To focus an ear scanner, a lens tube must move 4 mm either way along x, driven by a nut off to one side. The datum lies on the deck under mid travel. Two fixed 3 mm steel rods run along x at y -11 and +11, z 6.5, between walls whose faces stand at x -18.8 and +18.8. A base plate between them reaches up to z 2. The rear wall has a gap 7 mm wide at y 0, open up to z 18.

The lens tube, 15 mm outside, is centred at x 41, y 11, z 21, and must be clamped so that it can be set. The nut is 9 mm in diameter, at y -30, z 10.7, and its flange bears at x 91.9. Under the nut a floor reaches up to z 3. Moving takes about 2 N. Ten carriages cover a year.

Three axes at different heights have to be tied together in one piece, ten times a year, which suits printed resin. Only the guide bores need accuracy, so they are reamed to 3.08 mm.

The body is 28 mm long, which leaves 0.8 mm to the walls at each end of travel. The nut pulls 30 mm off centre. A guide of that length jams only when friction exceeds 28 / (2 x 30) = 0.47, against about 0.3 for steel on resin.

An arm 6 mm wide and 7 mm high passes the rear gap with 0.5 mm at each side. It carries a 20 mm ring, 12 mm long, for the lens tube, with a seat on top for a threaded insert and clamp screw. A cross arm leads on to the nut's ring, 13 mm outside, which clears the floor by 1.2 mm.

The price is at the lens. It sits in the end of its tube nearer the carriage, 32 mm from the carriage's middle. The 0.08 mm of play over 28 mm lets it wander 0.08 / 28 x 32 = 0.09 mm to either side. That is 0.18 mm from side to side.

The part in CadQuery (millimetres):

```python
"""Focus carriage. Its arm carries the scan lens's tube in a ring, and reaches on to the nut on the focus spindle."""

import cadquery as cq

T = 3  # cast acrylic sheet
PRINT_PLAY = 0.25
LEAD_IN = 0.3
TAPPING_CLEAR = 2.4
INSERT_D, INSERT_L = 3, 4  # glued M2 brass inserts
CASE_END = 300
CASE_Z = 6
DECK = CASE_Z + T
AXIS_Z = 30
SCAN_Y = 2
TUBE_D = 15
TUBE_RING_X = 224
TUBE_RING_D = 20
TUBE_RING_L = 12
FOCUS = 4
SLIDE_X = 183
SLIDE_Y = -9
SLIDE_L = 28
SLIDE_W = 32
SLIDE_PLATE = 2
GUIDE_D = 3
GUIDE_Y = 11
GUIDE_Z = 6.5
SLIDE_H = 11
ARM_W = 6
ARM_Z = (3, 10)
CROSS_ARM_Z = (T + 1.5, ARM_Z[1])  # the cross arm passes over the floor under the nut
KNOB_Y = -39
KNOB_Z = 19.7
BARREL_L = 13
BARREL_FLANGE_T = 3
BARREL_X = CASE_END - T - BARREL_FLANGE_T - BARREL_L
CLIP_T = 0.6
NUT_D = 9
NUT_L = 14
NUT_FLANGE = (10.5, 1.5)
NUT_RING_L = 6
NUT_X = BARREL_X - CLIP_T - FOCUS - NUT_L  # at mid travel the nut stands FOCUS short of a clip on its spindle
RISE = AXIS_Z - DECK


def bar(xs, ys, zs):
    """A box between two values on each axis."""
    corner = (min(xs), min(ys), min(zs))
    return cq.Workplane("XY", origin=corner).box(*(abs(b - a) for a, b in (xs, ys, zs)), centered=False)


def rod(at, way, d, length):
    """A cylinder from a point along a direction."""
    return cq.Workplane(cq.Plane(origin=at, normal=way)).circle(d / 2).extrude(length)


def bore(at, way, d, length, lead_in=0.0):
    """A hole from a point along a direction, with a chamfered mouth."""
    hole = rod(at, way, d, length)
    if lead_in:
        mouth = cq.Solid.makeCone(d / 2 + lead_in, d / 2, lead_in, cq.Vector(*at), cq.Vector(*way))
        hole = hole.union(cq.Workplane(obj=mouth))
    return hole


def insert_seat(at, way, depth):
    """The seat of a clamp screw's insert, and the screw's way on to the bore."""
    return bore(at, way, INSERT_D + PRINT_PLAY, INSERT_L).union(bore(at, way, TAPPING_CLEAR, depth))


def clamp_top(d):
    """How far above the axis of a bore the insert of its clamp screw ends."""
    return d / 2 + INSERT_L + 1


ring, axis = TUBE_RING_X - SLIDE_X, (SCAN_Y - SLIDE_Y, RISE)
nut = (NUT_X + NUT_L - NUT_FLANGE[1] - SLIDE_X, KNOB_Y - SLIDE_Y, KNOB_Z - DECK)

web = (
    cq.Workplane("YZ", origin=(ring, 0, 0))
    .polyline([(0, ARM_Z[0]), (axis[0] - 3, ARM_Z[0]), (axis[0] + 6, RISE - 7), (axis[0] - 6, RISE), (0, ARM_Z[1])])
    .close()
    .extrude(TUBE_RING_L / 2, both=True)
)
tube_ring = (
    cq.Workplane("YZ", origin=(ring, 0, 0))
    .center(*axis)
    .circle(TUBE_RING_D / 2)
    .extrude(TUBE_RING_L / 2, both=True)
)

carriage = (
    bar((-SLIDE_L / 2, SLIDE_L / 2), (-SLIDE_W / 2 + 1, SLIDE_W / 2 - 1), (SLIDE_PLATE + 0.5, SLIDE_H))
    .cut(bar((-SLIDE_L / 2 + 6, SLIDE_L / 2 - 6), (-GUIDE_Y + 4, GUIDE_Y - 4), (0, SLIDE_H)))
    .union(bar((SLIDE_L / 2, nut[0]), (-ARM_W / 2, ARM_W / 2), ARM_Z))
    .union(web)
    .union(tube_ring)
    .union(rod((ring, *axis), (0, 0, 1), 7, clamp_top(TUBE_D)))
    .union(bar((nut[0] - NUT_RING_L, nut[0]), (nut[1], 0), CROSS_ARM_Z))
    .union(rod(nut, (-1, 0, 0), NUT_D + 4, NUT_RING_L))
    .cut(bore(nut, (-1, 0, 0), NUT_D + PRINT_PLAY, NUT_RING_L, LEAD_IN))
    .cut(bore((ring - TUBE_RING_L / 2, *axis), (1, 0, 0), TUBE_D + PRINT_PLAY, TUBE_RING_L, LEAD_IN))
    .cut(insert_seat((ring, axis[0], RISE + clamp_top(TUBE_D)), (0, 0, -1), clamp_top(TUBE_D)))
)
for side in (-1, 1):
    carriage = carriage.cut(
        bore((-SLIDE_L / 2, side * GUIDE_Y, GUIDE_Z), (1, 0, 0), GUIDE_D + 0.08, SLIDE_L, LEAD_IN)
    )

result = carriage
```
